Two copper leaves grip a switch blade, and copper slackens with heat and time. This spring keeps them pressed together.
- Datum: centre of the contact's underside; x across the leaves, z up.
- With the blade in, the leaves' outer faces are at x = ±4. Each has a countersunk seat, 3.7 wide, at y = 0, z = 35.5.
- The sloping sides below have 4 mm eyes at x = ±8.3, y = −5.6, z = 15.4.
- Screw ends at y = ±8 reach z = 9.9; the blade comes down to z = 19. The spring must pass between them.
- Force on each leaf: 45 to 100 N.
- It must stay captive when the blade is out, and go on without loose fasteners.
- Indoors, beside copper at up to 105 °C; 30,000 a year.

An open ring can clasp both leaves from outside and pass under the blade, so one bent wire is the whole spring. It threads through the eyes like a key ring, then swings up until its ends snap into the seats. The closed eyes keep it captive.

The wire is 2.8 mm spring steel. With the blade in, the ring has a mean radius of about 12.5 mm and is open over about 33°. It leans 15°, which brings it through both eyes with 1.2 mm of play. Its lowest point passes about 1 mm above the screw ends and 5 mm below the blade.

I aim for 75 N. The far side of the ring lies 24.5 mm from the line of force, so the wire sees 75 x 24.5 / 2.16 = 850 MPa, and rather more on the inside of the curve. Spring wire stands that. Zinc flake protects it without the hydrogen of electroplating.

The model shows the ring free, as it is bent. With the blade in, its ends' centres are 7.1 mm apart; bent to that shape, it would not press at all. Over this arc 75 N spreads the ends by 2 x 75 x 12.5³ x 4.46 / (206,000 x 3.02) = 2.1 mm. So the free ring is the same length of wire, bent to a mean radius of 12.16 mm, with the ends' centres 5.0 mm apart.

The model, in build123d:

```python
"""Jaw spring, free, as it is bent.

The origin is the ring's centre, its axis is z, and it opens toward +y.
In the contact, with the blade in, that centre is at y = -3.1, z = 24.3, and the opening is on top, leaning 15 degrees toward the contact's +y.
"""

from math import asin, cos, degrees, radians, sin, tan
from build123d import *

POST_T = 2.5
POST_W = 28
SHOULDER_Z = 10.5
SHOULDER_ANGLE = 42
BLADE_T = 3
WIRE_D = 2.8
RING_R = 12.16  # free; about 12.5 with the blade in
SEAT_Z = 35.5
RING_BITE = 0.45
RING_SPREAD = 2.1  # the blade parts the ends' centres from 5.0 to 7.1, for 75 N


class JAW:
    """The contact's two leaves, with the blade in."""
    root_gap = throat_gap = BLADE_T
    throat_z, flare_l, flare_angle = 44, 7.5, 18


def leaf_line(form):
    """Corners (x, z) of a leaf's middle line: foot, wall, shoulder, contact face and flare."""
    wall, root, throat, flare = (POST_W - POST_T) / 2, (form.root_gap + POST_T) / 2, (form.throat_gap + POST_T) / 2, radians(form.flare_angle)
    line = [(0, POST_T / 2), (wall, POST_T / 2), (wall, SHOULDER_Z), (root, SHOULDER_Z + (wall - root) / tan(radians(SHOULDER_ANGLE))), (throat, form.throat_z)]
    return line + [(throat + form.flare_l * sin(flare), form.throat_z + form.flare_l * cos(flare))] if form.flare_l else line


def on_leaf(form, height):
    """On the outer face of the right leaf: x runs down the leaf, y along the pole, z outward."""
    root, throat = (Vector(x, 0, z) for x, z in leaf_line(form)[3:5])
    along = (throat - root).normalized()
    out = along.rotate(Axis.Y, 90)
    return Plane(throat - (form.throat_z - height) * along + POST_T / 2 * out, x_dir=-along, z_dir=out)


def ring_end(form):
    """Half the angle over which a free ring spring is open."""
    return degrees(asin((on_leaf(form, SEAT_Z).origin.X - RING_BITE - RING_SPREAD / 2) / RING_R))


form = JAW

with BuildPart() as ring:
    with BuildSketch(Plane.XZ.rotated((0, 0, 90 + ring_end(form)))):
        with Locations((RING_R, 0)):
            Circle(WIRE_D / 2)
    revolve(axis=Axis.Z, revolution_arc=360 - 2 * ring_end(form))

result = ring.part
```
